The end of a thigh stump needs a soft floor inside the socket of an artificial leg. The pad stands on a flat metal plate in a round well 68 mm across; the stump's own room begins 16 mm above the plate. The stump's end is rounded to a radius of about 80 mm. Most of the wearer's weight is taken higher up, so the pad sees only light, repeated pressure, with sweat. It must stay put in use, yet come out by hand for washing and to uncover four screws in the plate. 300 a year are needed.

Soft, washable and removable points to closed-cell foam, which doesn't soak up sweat. I mill it from sheet, since a mould for 300 simple discs would earn nothing.

The pad is 16 mm thick, so its rim ends level with the start of the stump's room. At 68.6 mm across it is 0.6 mm larger than the well and holds by its own squeeze, without glue. The top is dished 7 mm deep on a radius of about 80 mm to match the stump. That leaves 9 mm of foam at the middle. A flat rim 1.5 mm wide blunts the top edge, which would otherwise be a corner of about 65° and tear more easily. The underside is flat on the plate, and plain but for the glued end of a pull tab.

Without the tab the hand would have nothing to pull the pad out by: the rim lies level with the top of the well, and the tight edge keeps air from getting in beneath. The tab is a nylon tape 15 mm wide, 0.5 mm thick and 86 mm long. Of this, 40 mm is glued to the underside with a flexible, waterproof contact cement, 16 mm runs up the side and 30 mm is free for finger and thumb. A pull on it lifts that edge first and lets air in. In use the free end lies flat in the dish. It is sealed against fraying with silicone rubber, which stays soft: a melted end would be hard on the skin, and many contact cements hold a resin that can give it a rash.

The plate and the well press the rest of the tape into the foam, which raises the squeeze there from 0.6 to 1.1 mm. So the model shows only the free end, standing up as the hand pulls it.

The model, in build123d:

```python
"""End pad. Closed-cell foam, dished to the end of the stump. It lifts out, for washing and to reach the screws."""

from build123d import *

WELL_D = 68  # takes the pressure plate and the end pad
PAD_T = 16
PAD_DISH = 7
PAD_RIM = 1.5
PAD_D = WELL_D + 0.6  # a push fit
DISH_R = ((PAD_D / 2 - PAD_RIM) ** 2 + PAD_DISH**2) / (2 * PAD_DISH)
TAB_W = 15  # the pull tab: a nylon tape, glued under the pad and led up its side
TAB_T = 0.5
TAB_FREE = 30


def half_section(*points):
    """The face that a turned piece is revolved from: points (radius, z); a third number is the radius of the arc that leads there."""
    with BuildSketch(Plane.XZ) as section:
        with BuildLine():
            for a, b in zip(points, points[1:] + points[:1]):
                if len(b) == 3:
                    RadiusArc(a[:2], b[:2], b[2])
                else:
                    Line(a[:2], b)
        make_face()
    return section.sketch


with BuildPart() as pad:
    revolve(half_section((0, 0), (PAD_D / 2, 0), (PAD_D / 2, PAD_T), (PAD_D / 2 - PAD_RIM, PAD_T), (0, PAD_T - PAD_DISH, DISH_R)))
    # The tab's free end, as the hand pulls it; in use it lies in the dish
    with Locations((PAD_D / 2 - PAD_RIM / 2, 0, PAD_T)):
        Box(TAB_T, TAB_W, TAB_FREE, align=(Align.CENTER, Align.CENTER, Align.MIN))

result = pad.part
```
